This is the upper of two bars that prop a chair's folding side table. Datum: the knee pivot, with X along this bar toward the table.

- Table pivot: 6 mm rivet at X 72. Knee: 6 mm rivet.
- The lower bar turns on the knee rivet. It is 72 mm between pivots, 16 mm wide and 3 mm thick, and its face is 5.2 mm from this bar's.
- Table up: the knee must stop 8.7 degrees past straight.
- Table down: the bars lie nearly together, 4 degrees apart, and must stop there. The lower bar has a rounded ear for this, whose edge then stands at X 52, Y 11.5.
- A plastic catch between the bars needs a hole for its 4 mm peg at X 17.

With 5 kg at the table's edge, 195 N of thrust runs from pivot to pivot. Used outdoors. 50,000 a year.

Both stops can be part of the bar. I blank it from 3 mm S355 strip. The blank is 16 mm wide along the bar and about 30 mm across the two tabs, which I then bend up, so there is no extra pin to rivet.

The first tab sits on a tail that runs 26 mm past the knee. Its inner face is 12.1 mm off the centreline, where the lower bar's edge arrives at 8.7 degrees past straight. The thrust passes about 5.5 mm from the knee, so the tab takes only 195 x 5.5 / 26 = 41 N. The second tab, at X 52 and 11.5 mm out, meets the ear.

Both tabs stand 9 mm above the bar, enough to cross the 5.2 mm gap and the other bar's 3 mm.

The bars' middles are 8.2 mm apart, so the thrust also bends the strip flatwise: 195 x 8.2 = 1.6 N·m, or 110 MPa across the knee hole. That is a third of yield.

A progressive die makes it; tumbling and powder coat follow.

The part in FreeCAD (millimetres):

```python
"""Table stay. The knee is at the origin; the tab on its tail meets the other bar just past straight, and the second tab when folded."""

from math import acos, cos, hypot, sin, sqrt

import FreeCAD as App
import Part
from FreeCAD import Vector

HOLE = 6.3
SNUG = 0.1
LINK_Z = 424
BAR_W, BAR_T = 16, 3
RIM_LINE = 17
LUG_H = 18
STAY_L, STAY_AT = 72, (81, 12)  # each bar; its pivot along and down the rim
STAY_Z = LINK_Z - LUG_H - STAY_AT[0]  # its pivot on the leg lies level with the one on the hanging table, so that the bars hang plumb
STAY_OUT = RIM_LINE - STAY_AT[1]
STAY_LOCK = 2 * acos(hypot(LUG_H + STAY_AT[0], LINK_Z - STAY_Z + STAY_OUT) / 2 / STAY_L)  # past straight, table level
TAB_W, TAB_TO, TAB_H, TAIL_R = 12, 26, 9, 5
TAB_OFF = (BAR_W / 2 + TAB_TO * sin(STAY_LOCK)) / cos(STAY_LOCK)
STOP_AT = 52
STOP_OFF = 11.5
TABS = [(TAB_W / 2 - TAB_TO, TAB_OFF), (STOP_AT, STOP_OFF)]
PEG_D = 4
PEG_AT = 17


def bent_strip(leg_y, leg_z, thickness):
    """The section of a right-angle bend whose outer corner is the origin."""
    # the legs run along -y and +z
    bend = 2 * thickness
    outer_mid = bend - bend * sqrt(0.5)
    inner_mid = bend - thickness * sqrt(0.5)
    a = Vector(0, -bend, 0)
    b = Vector(0, -leg_y, 0)
    c = Vector(0, -leg_y, thickness)
    d = Vector(0, -bend, thickness)
    e = Vector(0, -thickness, bend)
    f = Vector(0, -thickness, leg_z)
    g = Vector(0, 0, leg_z)
    h = Vector(0, 0, bend)
    return Part.Face(Part.Wire([
        Part.LineSegment(a, b).toShape(),
        Part.LineSegment(b, c).toShape(),
        Part.LineSegment(c, d).toShape(),
        Part.Arc(d, Vector(0, -inner_mid, inner_mid), e).toShape(),
        Part.LineSegment(e, f).toShape(),
        Part.LineSegment(f, g).toShape(),
        Part.LineSegment(g, h).toShape(),
        Part.Arc(h, Vector(0, -outer_mid, outer_mid), a).toShape(),
    ]))


head_top = Vector(STAY_L, BAR_W / 2, 0)
tail_top = Vector(-TAB_TO, BAR_W / 2, 0)
tail_side = Vector(-TAB_TO, TAIL_R - BAR_W / 2, 0)
tail_mid = Vector(TAIL_R * (1 - sqrt(0.5)) - TAB_TO, TAIL_R * (1 - sqrt(0.5)) - BAR_W / 2, 0)
tail_bottom = Vector(TAIL_R - TAB_TO, -BAR_W / 2, 0)
head_bottom = Vector(STAY_L, -BAR_W / 2, 0)
outline = Part.Wire([
    Part.LineSegment(head_top, tail_top).toShape(),
    Part.LineSegment(tail_top, tail_side).toShape(),
    Part.Arc(tail_side, tail_mid, tail_bottom).toShape(),
    Part.LineSegment(tail_bottom, head_bottom).toShape(),
    Part.Arc(head_bottom, Vector(STAY_L + BAR_W / 2, 0, 0), head_top).toShape(),
])
stay = Part.Face(outline).extrude(Vector(0, 0, BAR_T))
for x, radius in [(0, HOLE / 2), (STAY_L, HOLE / 2), (PEG_AT, PEG_D / 2 + SNUG)]:
    stay = stay.cut(Part.makeCylinder(radius, BAR_T + 2, Vector(x, 0, -1)))

for x, off in TABS:
    tab = bent_strip(off + BAR_T, BAR_T + TAB_H, BAR_T).extrude(Vector(TAB_W, 0, 0))
    tab.translate(Vector(x - TAB_W / 2, off + BAR_T, 0))
    stay = stay.fuse(tab)

result = stay.removeSplitter()
Part.show(result)
```
